The rear leg of our robot rocks on a shaft that runs right through the body. Something at the front end must stop the shaft from being pulled out backward. That is your part.

The 35 mm aluminium shaft ends 0.2 mm in front of the body's face. It turns in a plastic bush whose flange, 47 mm across, lies flush with that face. In the shaft's end are two M5 threads, 24 mm apart and 13 mm deep. The shaft rocks ±3°, and the 0.2 mm is its end float, so keep it.

The pull is at most 240 N, when the rear wheels drive at full torque against the rest of the robot. There is room for 54 mm diameter and 10 mm depth, screw heads included. A sleeve keeps dirt out. One a robot, 50 a year.

A flat disc does it: 46 mm across and 3 mm thick, laser-cut from 5052-H32 and tumbled, so that no burr scrapes the plastic.

It is screwed hard against the shaft's end and turns with it. Since the end stands 0.2 mm proud, the disc's rim clears the bush's flange by just that float. Under pull, the ring between 35 and 46 mm bears on the flange: about 690 mm², so 240 N presses with 0.35 MPa. The rim stays 0.5 mm inside the flange's edge, so it never runs on the painted wall.

Two 5.5 mm holes, 24 mm apart, take M5 button screws. With their heads the cap is about 6 mm deep. Two screws also keep it from turning loose as the shaft rocks.

CAD program (FreeCAD, mm):

```python
"""Pivot cap."""

import FreeCAD as App
import Part
from FreeCAD import Vector

CLEAR = {2.2: 2.5, 2.9: 3.2, 3: 3.4, 4: 4.5, 5: 5.5, 6: 6.6}
PIVOT_PCD = 24
PIVOT_CAP = (46, 3)


def drum(d, z0, z1):
    return Part.makeCylinder(d / 2, z1 - z0, Vector(0, 0, z0))


def holes(shape, z, spots, d, depth):
    """Holes that go down from a face."""
    for x, y in spots:
        shape = shape.cut(Part.makeCylinder(d / 2, depth, Vector(x, y, z - depth)))
    return shape


def across(pitch, x=0, y=0):
    return [(x, y - pitch / 2), (x, y + pitch / 2)]


CAP_BOLTS = across(PIVOT_PCD)

cap = drum(PIVOT_CAP[0], 0, PIVOT_CAP[1])
cap = holes(cap, PIVOT_CAP[1], CAP_BOLTS, CLEAR[5], PIVOT_CAP[1])

result = cap
Part.show(result)
```
